- Steers the aircraft in roll: 20° up, 12° down, on the right wing.
- All x outward from the aircraft's centre; other sizes from the hinge axis.
- Between a fixed rib face at x 802 and the wing tip's face at x 1070.
- A 3 mm hinge rod is pushed in from the root side. A fixed lug, 2 mm thick, carries it at x 940 and must also locate the aileron endwise.
- Bearing bushes: nylon, 4.5 mm across, 5 mm long.
- Drive: a 2 mm thick horn at x 865, to be bonded in. Its foot reaches 14 mm aft of the axis. The servo can give 0.75 N m at its peak.
- Shape: trailing edge 44.6 mm aft at the inner end, 42 mm at the outer; underside 5.3 mm below the axis.
- Growth: 0.3 per cent of scatter, 35 K of warming. Outdoors.
- 150 a year.

Light weight behind the hinge matters, so the aileron is a hollow shell with 0.8 mm walls, printed in nylon powder in one piece. Its nose is round, 5.3 mm in radius, and keeps the gap to the wing constant as it turns.

The lug's slot leaves only 0.4 mm on each side and so fixes the aileron endwise. Scatter and warming move the ends by up to 0.9 mm from there; the body runs from x 803.5 to 1068.5 and has at least 1.5 mm free at both.

Three bushes sit in pockets, one at each end and one beside the lug, each in a solid stretch of nose with a 3.3 mm bore. Funnels lead the rod into the bores after the first.

Round the horn the shell is filled to 15.5 mm aft. A slot 2.2 mm wide takes the horn's whole foot, so the servo's torque goes into glue on two broad faces. End openings let the powder out.

The part in FreeCAD (millimetres):

```python
"""Right aileron. Drawn as the left one, with x outward from the aircraft's centre, y aft and z up from the hinge axis, and mirrored at the end: in the result, outward is -x."""

import math
import FreeCAD as App
import Part
from FreeCAD import Vector

ROOT_X, BREAK_X, TIP_X = 62, 801, 1070
WING = [(ROOT_X, 300, 552, 6, 31.5, 36.4, 0), (TIP_X, 386, 542, 6, 13, 30.8, 0)]
TRAILING_T = 0.9
HINGE_Y = 500
HINGE_ROD_D = 3
SURFACE_R = 5.3
SURFACE_WALL = 0.8
AILERON_X = (BREAK_X + 2.5, TIP_X - 1.5)
LUG_GAP = {240: 1.5, 345: 0.4, 570: 2, 940: 0.4}  # one lug locates each surface; the other gaps take 0.3 per cent of scatter and 35 K of growth
BUSH_D = 4.5
BUSH_L = 5
KNUCKLE_L = 8
FUNNEL_L = 3
RIB_T = 2
AILERON_HORN_X = 865
ARM_T = 2


def box(x0, x1, y0, y1, z0, z1):
    return Part.makeBox(x1 - x0, y1 - y0, z1 - z0, Vector(x0, y0, z0))


def peg(d, start, way, length):
    return Part.makeCylinder(d / 2, length, Vector(*start), Vector(*way))


def row_at(rows, t):
    """The row at t, on the straight line between the two rows."""
    a, b = rows
    f = (t - a[0]) / (b[0] - a[0])
    return [u + f * (v - u) for u, v in zip(a, b)][1:]


def rounded(size, radius, at, x0, x1):
    """A rounded rectangle in the side view (y, z), extruded from x0 to x1."""
    (w, h), (y, z) = size, at
    block = box(x0, x1, y - w / 2, y + w / 2, z - h / 2, z + h / 2)
    return block.makeFillet(radius, [e for e in block.Edges if e.BoundBox.XLength > 1])


def surface_section(x, depth=0):
    """A flap's or aileron's section about its hinge: a round nose and two flat faces."""
    r, chord, low = SURFACE_R - depth, row_at(WING, x)[1] - HINGE_Y, -SURFACE_R + depth
    rise = TRAILING_T - SURFACE_R
    slope = math.asin(SURFACE_R / math.hypot(chord, rise)) - math.atan2(rise, chord)
    shoulder = Vector(x, r * math.sin(slope), r * math.cos(slope))
    end = chord if not depth else shoulder.y + (shoulder.z - low - 1) / math.tan(slope)
    heel, edge = Vector(x, end, low), Vector(x, end, shoulder.z - (end - shoulder.y) * math.tan(slope))
    keel = Vector(x, 0, low)
    return Part.Wire([
        Part.Arc(keel, Vector(x, -r, 0), shoulder).toShape(),
        Part.LineSegment(shoulder, edge).toShape(),
        Part.LineSegment(edge, heel).toShape(),
        Part.LineSegment(heel, keel).toShape(),
    ])


def surface_body(x0, x1, depth=0):
    return Part.makeLoft([surface_section(x, depth) for x in (x0, x1)], True, True)


HORN_REACH = 14


def knuckles(x0, x1):
    """A surface's stretches of solid nose at its ends and lugs, and its slots for the lugs, each as (start, end)."""
    inside = [(x - RIB_T / 2 - gap, x + RIB_T / 2 + gap) for x, gap in LUG_GAP.items() if x0 < x < x1]
    return [(x0 - 1, x0 + KNUCKLE_L), *((a - FUNNEL_L - 2, b + KNUCKLE_L) for a, b in inside), (x1 - KNUCKLE_L - FUNNEL_L, x1 + 1)], inside


def bushes(x0, x1):
    """Where the hinge bushes of a surface begin: at its two ends, and outboard of each lug."""
    return [x0 + 1.5, *(b + 1.5 for _, b in knuckles(x0, x1)[1]), x1 - 1.5 - BUSH_L]


def control_surface(x0, x1, horn_x):
    """Hollow, with knuckles for the hinge rod at its ends, beside each rib's lug and round the horn. A funnel leads the rod into each after the first; the bushes are bonded into pockets in the nose."""
    (solid, slots), bore = knuckles(x0, x1), HINGE_ROD_D + 0.3

    room = surface_body(x0 + 1, x1 - 1, SURFACE_WALL)
    room = room.cut([box(a, b, -9, 6.5, -9, 9) for a, b in solid])
    room = room.cut(box(horn_x - 2 - FUNNEL_L, horn_x + 4, -9, HORN_REACH + 1.5, -9, 9))

    part = surface_body(x0, x1).cut(room)
    part = part.cut([
        peg(bore, (x0 - 1, 0, 0), (1, 0, 0), x1 - x0 + 2),
        rounded((12, 4.4), 2.1, (14, -1.7), x0 - 1, x0 + 2),
        rounded((12, 4.4), 2.1, (14, -1.7), x1 - 2, x1 + 1),
    ])
    part = part.cut(
        [box(a, b, -9, 5.2, -9, 9) for a, b in slots]
        + [rounded((12, BUSH_D + 0.1), BUSH_D / 2, (BUSH_D / 2 - 5.95, 0), x - 0.1, x + BUSH_L + 0.1) for x in bushes(x0, x1)]
    )
    part = part.cut([
        Part.makeCone(SURFACE_R - 1.1, bore / 2, FUNNEL_L, Vector(x, 0, 0), Vector(1, 0, 0))
        for x in (*(a for a, _ in solid[1:]), horn_x - 2 - FUNNEL_L)
    ])
    part = part.cut(box(horn_x - ARM_T / 2 - 0.1, horn_x + ARM_T / 2 + 0.1, -9, HORN_REACH + 0.1, -9, 9))
    return part.removeSplitter()


part = control_surface(*AILERON_X, AILERON_HORN_X)

result = part.mirror(Vector(0, 0, 0), Vector(1, 0, 0))
Part.show(result)
```
